The underside of our hobby servo needs a cover that closes the case, keeps dust out and stops the motor and circuit board from dropping. Take z = 0 at the servo's base and y = 0 at mid-length.

It meets the case at z 5.8, where the case is 40.5 x 20.2 mm outside and 38.3 x 18 inside, with screw posts of 2.1 mm radius in its corners. Four 2 mm screws at 15.2 x 35.5 mm enter from below; their heads, 3.2 across and 1.3 high, must not stand out. The board, 15.8 x 36 x 0.8 mm, has its underside at z 2.8 and carries parts up to 1.5 mm high there. Its corners are cut away by 2.6 mm for the posts, and the motor's rear bush passes through a hole in it. The motor, 17 mm across at y −10.35, ends at z 3.7, and its 4 mm rear bush at z 2.5. Round the motor's +y side the case has a curved wall, 9.6 mm in outer radius, that ends at the seam; the middle 8 mm of it reaches down to z 3.6 and stops the board from rising. A rubber lead exit, 5.6 mm wide with a 7 mm flange inside the case, rests on the cover's edge at the +y end. We build 100,000 a year.

The cover clamps, locates and backs up other parts, and all of that can be moulded in one pull. I use PA6-GF30 in a two-plate mould parted at the seam, with 0.6° of draft.

Each corner has a notch 5.2 mm square and 1.5 mm deep, so a 1.3 mm screw head stays inside the outline. The plastic over each notch doubles as a ledge at z 2.7, which leaves the board 0.1 mm of play. Between the ledges the floor is 1.1 mm thick, with 1.7 mm of height for the board's parts.

A small cross of ribs rises to z 2.4, 0.1 mm behind the motor's rear bush, so the motor cannot leave its seat. Lips 0.85 mm thick and 0.9 mm high enter the case with 0.05 mm of gap. They are broken where the motor and the lead exit need the room. The lower edges curve in by 1.3 mm.

CAD program (FreeCAD, mm):

```python
"""Bottom cover."""

import math
import FreeCAD as App
import Part
from FreeCAD import Vector

LENGTH, WIDTH = 40.5, 20.2  # standard servo size, at the lower seam
COVER_LENGTH, COVER_WIDTH = 40.4, 20.1  # bottom cover at its seam
LOWER_SEAM = 5.8
CORNER_R = 0.7
WALL = 1.1
DRAFT = 0.6  # degrees, on every moulded wall
CHAMFER = 0.2
OUT_Y = (LENGTH - WIDTH) / 2  # output axis, as far from the end as from the sides
EASE_Z, EASE_IN = 4.6, 1.3  # the walls curve in from this height, by this much
NOTCH, NOTCH_H = 5.2, 1.5  # corner notches for the screw heads
SCREW_PITCH = (15.2, 35.5)
SCREW_HOLE_D = 2.2
POST_R = 2.1
LIP_T = 0.85
LIP_H = 0.9
LIP_GAP = 0.05
LIP_END_GAP = 0.3
COVER_LIP_FROM, COVER_END_LIP = -4.6, 1.7  # start of the cover's side lips, how far its end lips reach from the posts

# Gears: module, teeth
PINION_2, WHEEL_3 = (0.4, 9), (0.4, 36)
PINION_3, OUTPUT_WHEEL = (0.5, 13), (0.5, 33)
MID_Y = OUT_Y - PINION_3[0] * (PINION_3[1] + OUTPUT_WHEEL[1]) / 2  # middle pin
FAR_Y = MID_Y - PINION_2[0] * (PINION_2[1] + WHEEL_3[1]) / 2  # far axis: second gear and motor
DECK_Z = 24.2
END_PLAY = 0.1
WHEEL_1_Z = DECK_Z + 0.3
BUSH_L = 2
LOWER_BUSH_Z = WHEEL_1_Z - BUSH_L
BUSH_FLOOR = 0.8
MOTOR_D = 17
MOTOR_L = 18
MOTOR_Z = LOWER_BUSH_Z - BUSH_FLOOR  # its face seats here
MOTOR_BOSS_D, MOTOR_BOSS_H = 4, 1.2  # its rear bush, which the cover backs
MOTOR_ROOM = 0.15
SEAT_RIB_T = 0.9
BOARD_W, BOARD_L, BOARD_T = 15.8, 36, 0.8  # its parts face the cover
BOARD_Z = MOTOR_Z - MOTOR_L - END_PLAY - BOARD_T
SLOPE = math.tan(math.radians(DRAFT))


def grid(pitch_x, pitch_y):
    """Four places around the origin."""
    return [(i * pitch_x / 2, j * pitch_y / 2) for i in (-1, 1) for j in (-1, 1)]


def outline(x, y, width, length, radius, z):
    """A rectangle centred on x, y, with rounded corners if it has a radius."""
    w, l = width / 2 - radius, length / 2 - radius
    corners = [Vector(x + i * w, y + j * l, z) for i, j in ((1, 1), (-1, 1), (-1, -1), (1, -1))]
    if radius == 0:
        return Part.makePolygon(corners + corners[:1])
    angles = [math.radians(a) for a in (0, 45, 90)]
    arcs = []
    for n, c in enumerate(corners):
        turn = n * math.pi / 2
        arcs.append([c + Vector(radius * math.cos(a + turn), radius * math.sin(a + turn), 0) for a in angles])
    edges = []
    for n, arc in enumerate(arcs):
        edges.append(Part.Arc(*arc).toShape())
        edges.append(Part.LineSegment(arc[2], arcs[(n + 1) % 4][0]).toShape())
    return Part.Wire(edges)


def drafted(x, y, width, length, radius, z, amount, slope=SLOPE):
    """A block up or down from z, with walls that lean in by the draft, or out if the slope is negative."""
    inset = abs(amount) * slope
    far_radius = radius - inset if radius else 0
    return Part.makeLoft([
        outline(x, y, width, length, radius, z),
        outline(x, y, width - 2 * inset, length - 2 * inset, far_radius, z + amount),
    ], True, True)


def peg(x, y, d, root, tip):
    """A round boss or cored hole with draft: d at its tip, wider at its root."""
    wide = d / 2 + abs(tip - root) * SLOPE
    low, high = (wide, d / 2) if tip > root else (d / 2, wide)
    return Part.makeCone(low, high, abs(tip - root), Vector(x, y, min(root, tip)))


def corner_posts(radius, z, amount):
    """The four screw posts, each run out into its corner, wider away from z."""
    return [drafted(x, y, 6 * radius, 6 * radius, radius, z, amount, -SLOPE)
            for x, y in grid(SCREW_PITCH[0] + 4 * radius, SCREW_PITCH[1] + 4 * radius)]


def eased_section(width, across):
    """Section of the bottom cover, with walls that curve in toward the floor."""
    knee = Vector(width / 2 - (LOWER_SEAM - EASE_Z) * SLOPE, EASE_Z, 0)
    foot = Vector(width / 2 - EASE_IN, 0, 0)
    # The arc leaves the wall tangentially at the knee
    inward = Vector(-1, SLOPE, 0).normalize()
    chord = foot - knee
    radius = chord.dot(chord) / (2 * chord.dot(inward))
    centre = knee + inward * radius
    middle = centre + ((knee + foot) * 0.5 - centre).normalize() * radius

    def at(p, side):
        return across * (side * p.x) + Vector(0, 0, p.y)

    seam = Vector(width / 2, LOWER_SEAM, 0)
    return Part.Face(Part.Wire([
        Part.LineSegment(at(seam, 1), at(knee, 1)).toShape(),
        Part.Arc(at(knee, 1), at(middle, 1), at(foot, 1)).toShape(),
        Part.LineSegment(at(foot, 1), at(foot, -1)).toShape(),
        Part.Arc(at(foot, -1), at(middle, -1), at(knee, -1)).toShape(),
        Part.LineSegment(at(knee, -1), at(seam, -1)).toShape(),
        Part.LineSegment(at(seam, -1), at(seam, 1)).toShape(),
    ]))


SCREW_PLACES = grid(*SCREW_PITCH)

lip_w, lip_l = WIDTH - 2 * WALL - 2 * LIP_GAP, LENGTH - 2 * WALL - 2 * LIP_GAP
lip_top, ledge_z = LOWER_SEAM + LIP_H, BOARD_Z - END_PLAY

along = eased_section(COVER_WIDTH, Vector(1, 0, 0)).translated(Vector(0, -LENGTH, 0)).extrude(Vector(0, 2 * LENGTH, 0))
across = eased_section(COVER_LENGTH, Vector(0, 1, 0)).translated(Vector(-WIDTH, 0, 0)).extrude(Vector(2 * WIDTH, 0, 0))
cover = along.common(across).removeSplitter()
cover = cover.makeFillet(CORNER_R, [e for e in cover.Edges if e.BoundBox.ZLength > 0.5])
cover = cover.cut([drafted(x, y, 2 * NOTCH, 2 * NOTCH, CORNER_R, 0, NOTCH_H) for x, y in grid(WIDTH, LENGTH)])

# Lips, broken for the motor, its wall and the grommet; the tray trims them to thickness
lip_to = SCREW_PITCH[1] / 2 - POST_R - LIP_END_GAP
end_lip_x = SCREW_PITCH[0] / 2 - POST_R - (COVER_END_LIP + LIP_END_GAP) / 2
lips = [drafted(i * (lip_w / 2 - LIP_T), (COVER_LIP_FROM + lip_to) / 2, 2 * LIP_T, lip_to - COVER_LIP_FROM,
                0, LOWER_SEAM, LIP_H) for i in (-1, 1)]
lips += [drafted(x, y, COVER_END_LIP - LIP_END_GAP, 2 * LIP_T, 0, LOWER_SEAM, LIP_H)
         for x, y in grid(2 * end_lip_x, lip_l - 2 * LIP_T)]
lips = [lip.makeChamfer(CHAMFER, [e for e in lip.Edges if e.CenterOfMass.z > lip_top - 0.01]) for lip in lips]
cover = cover.fuse(lips).removeSplitter()

# The tray, with a ledge for the board over each notch and a cross of ribs behind the motor
tray = drafted(0, 0, lip_w - 2 * LIP_T, lip_l - 2 * LIP_T, 0, lip_top, ledge_z - lip_top)
cover = cover.cut(tray.cut(corner_posts(POST_R, lip_top, ledge_z - lip_top)))
pocket = drafted(0, 0, BOARD_W, BOARD_L, 0, ledge_z, WALL - ledge_z)
ledges = [drafted(x, y, 2 * (NOTCH + WALL), 2 * (NOTCH + WALL), CORNER_R + WALL, ledge_z, WALL - ledge_z, -SLOPE)
          for x, y in grid(WIDTH, LENGTH)]
cover = cover.cut(pocket.cut(ledges)).removeSplitter()
cover = cover.cut(peg(0, FAR_Y, MOTOR_D + 2 * MOTOR_ROOM, lip_top, BOARD_Z + BOARD_T))
rib_h = MOTOR_Z - MOTOR_L - MOTOR_BOSS_H - END_PLAY - WALL
cover = cover.fuse([
    drafted(0, FAR_Y, MOTOR_BOSS_D, SEAT_RIB_T, 0, WALL, rib_h),
    drafted(0, FAR_Y, SEAT_RIB_T, MOTOR_BOSS_D, 0, WALL, rib_h),
]).removeSplitter()
cover = cover.cut([peg(x, y, SCREW_HOLE_D, LOWER_SEAM, NOTCH_H) for x, y in SCREW_PLACES])

result = cover.removeSplitter()
Part.show(result)
```
